- Spacer between the hull of a tracked robot and a plate outside it, which ties the outer ends of three roller axles. A screw through the robot's side cover ends in it too.
- Datum: the hull's outer face, outward positive.
- Hull wall 3 thick, with an M6 x 16 screw from inside. Roller plate: inner face at 104, 4 thick. Beyond it lie an 8 mm spacer and a 2 mm cover, held by an M6 x 25 screw.
- Load: up to 135 N across the outer end, if half the robot's weight rests on one roller; 100 N along the axis.
- Room: a radius of 19 about the screws' axis, inside the moving belt.
- Wet and gritty surroundings.
- Two a robot, 600 a year.

This is a plain round bar, 104 long, with a thread in each end. Bright bar of 6061-T6 needs only facing, chamfering and tapping on the lathe, and its outside stays as bought.

I size it as if it carried the plate alone. 135 N at 104 mm is 14 N m. A bar of 15 mm with an M6 hole has a section modulus of about 323 mm³, so it sees 43 MPa, far below the yield of 6061-T6. The roller axles share that load in practice. The 100 N along the axis is negligible.

The 15 mm face also gives each joint a ring to seat on round the M6 screw, and leaves 11.5 mm to the belt.

Both ends are tapped 16 deep. The inner screw enters by 16 - 3 = 13 mm and the outer by 25 - 14 = 11, so neither bottoms, and the stay fits either way round.

The part in build123d (millimetres):

```python
"""Stay. z points outward from the middle of the track, which is 70 outside the hull's outer face: the stay runs from -70 to 34."""

import math
from collections import namedtuple
from build123d import *

HULL_X = 212
TRACK_X = 282
CARRIER_X = 316
M20 = (20, 1.5)
COARSE = {3: 0.5, 4: 0.7, 5: 0.8, 6: 1.0, 8: 1.25}
G1_8, G1_4 = (9.728, 0.907), (13.157, 1.337)  # ISO 228: major diameter, pitch
TAP_DRILL = {(3, 0.5): 2.5, (4, 0.7): 3.3, (5, 0.8): 4.2, (6, 1): 5, (8, 1.25): 6.8, (12, 1.5): 10.5, M20: 18.5, G1_8: 8.8, G1_4: 11.8}


def stepped(start, *steps, edge=0.5, bore=False):
    """(diameter, z) along a turned face from steps of (diameter, z at its end); standing corners are chamfered, and a fit is led in over 1 mm."""
    out, edge_d = [], edge * (2 if bore else -2)
    sizes = [None, *(d for d, _ in steps), None]
    for k, (d, end) in enumerate(steps):
        before, after = (math.inf if other is None else (other - d) / edge_d for other in (sizes[k], sizes[k + 2]))
        out += [(d + edge_d, start), (d, start + edge)] if before >= 1.5 else [(d, start + (before > 0))]
        out += [(d, end - edge), (d + edge_d, end)] if after >= 1.5 else [(d, end - (after > 0))]
        start = end
    return out


def half_section(outside, bore=None):
    """What is revolved about z, between two lists of (diameter, z)."""
    bore = bore or [(0, outside[0][1]), (0, outside[-1][1])]
    with BuildSketch(Plane.XZ) as section:
        Polygon(*[(d / 2, z) for d, z in outside + bore[::-1]], align=None)
    return section.sketch


Drilled = namedtuple("Drilled", "at along d depth thread pitch through flat", defaults=(0, 0, False, False))


def tapped(at, along, d, depth, pitch=None, through=False):
    """A thread of that depth; a blind one is drilled three pitches deeper."""
    pitch = pitch or COARSE[d]
    return Drilled(at, along, d, depth if through else round(depth + 3 * pitch, 1), depth, pitch, through)


def drill_point(d):
    return d / 2 / math.tan(math.radians(59))


def hole_room(hole):
    core = TAP_DRILL[hole.d, hole.pitch] if hole.thread else hole.d
    if hole.through:
        rows = [(hole.d, 0), (hole.d, hole.depth)]
    else:
        rows = [(hole.d, 0), (hole.d, hole.thread), (core, hole.thread)] if hole.thread else [(core, 0)]
        rows += [(core, hole.depth)] + [(0.01, hole.depth + drill_point(core))] * (not hole.flat)
    with BuildPart() as room:
        revolve(half_section(rows), Axis.Z)
    return room.part.moved(Plane(hole.at, z_dir=hole.along).location)


def rooms(holes):
    return [hole_room(hole) for hole in holes]


Z = Vector(0, 0, 1)
AXLE_ENDS = (HULL_X - TRACK_X, CARRIER_X - TRACK_X)
AXLE_HOLES = [tapped((0, 0, z), Z * way, 6, 16) for z, way in zip(AXLE_ENDS, (1, -1))]
STAY_OUT = stepped(AXLE_ENDS[0], (15, AXLE_ENDS[1]))

with BuildPart() as stay:
    revolve(half_section(STAY_OUT), Axis.Z)
    add(rooms(AXLE_HOLES), mode=Mode.SUBTRACT)

result = stay.part
```
